- Insulates a generator's coils from one slot of the steel core; 36 a machine, 54,000 a year.
- Datum: the core's axis and mid-plane. The core is 74 long, of stamped sheets with sharp edges.
- The slot is 4.2 wide at radius 51.5, widens evenly to 7.3 at radius 69.5, and ends in a round floor of 3.7 radius at 73.5.
- A wedge closes the slot from inside, under the tooth tips, which end at radius 51.5.
- Between the wedge and the wires, which start at radius 52, lies a slot cap: a U of 0.18 mm aramid paper, as long as the liner. Its legs lie inside the liner's and reach out to radius 55.8.
- Test voltage 1,760 V for one minute. The path along the surface from wire to core must be at least 3.2 mm.
- The coils of all slots together make 114 W, most of which leaves through the liners.
- Winding at 115 °C, then varnished and baked.

Heat wants this wall thin and voltage wants it whole, so it is one piece of 0.25 mm aramid paper, cut on a steel-rule die and folded hot to the slot's shape. All liners together cover about 0.13 m² of slot wall. At 0.14 W/mK, even the full 114 W drops less than 2 K through them.

The liner follows both flanks and the round floor without a seam. Its legs reach in to radius 51.5, beside the wedge, which traps them.

It is 82 mm long and so stands 4 mm out of each end of the core. There a wire's path to the steel is 4 mm along the paper plus its 0.25 mm edge, over the 3.2 asked, and the wires bend clear of the sharp end sheets.

Along the slot's mouth the liner alone would leave only 0.5 mm plus its edge, far under 3.2. The slot cap mends that: from the ends of its legs at radius 55.8 the path runs 4.3 mm between the two papers to the liner's edge at 51.5. No slot may go without its cap.

CAD program (build123d, mm):

```python
"""Slot liner. Its legs reach down beside the wedge."""

import math
from build123d import *

CORE_L = 74
SLOTS = 36
TOOTH_W = 4.8
SLOT_SHOULDER_R = 51.5
SLOT_COIL_R = 52
SLOT_FLOOR_R = 73.5
SLOT_PITCH = 360 / SLOTS
SLOT_CENTRE_R = (SLOT_FLOOR_R + TOOTH_W / 2) / (1 + math.sin(math.pi / SLOTS))  # of the slot's round floor
PAPER_T, LINER_CUFF = 0.25, 4
LINER_L = CORE_L + 2 * LINER_CUFF


def slot_half_width(r, inset=0):
    """The teeth have parallel flanks, so the slot widens outward."""
    half = math.radians(SLOT_PITCH / 2)
    return r * math.tan(half) - (TOOTH_W / 2 + inset) / math.cos(half)


def slot_room(inset=0, start=SLOT_COIL_R):
    """The round-bottomed slot on +x, from that radius outward."""
    half = math.radians(SLOT_PITCH / 2)
    radius, mouth = SLOT_FLOOR_R - SLOT_CENTRE_R - inset, slot_half_width(start, inset)
    x, y = SLOT_CENTRE_R - radius * math.sin(half), radius * math.cos(half)
    with BuildSketch() as room:
        with BuildLine():
            Polyline((x, y), (start, mouth), (start, -mouth), (x, -y))
            ThreePointArc((x, -y), (SLOT_CENTRE_R + radius, 0), (x, y))
        make_face()
    return room.sketch


with BuildPart() as liner:
    extrude(slot_room(0, SLOT_SHOULDER_R) - slot_room(PAPER_T, SLOT_SHOULDER_R), amount=LINER_L / 2, both=True)

result = liner.part
```
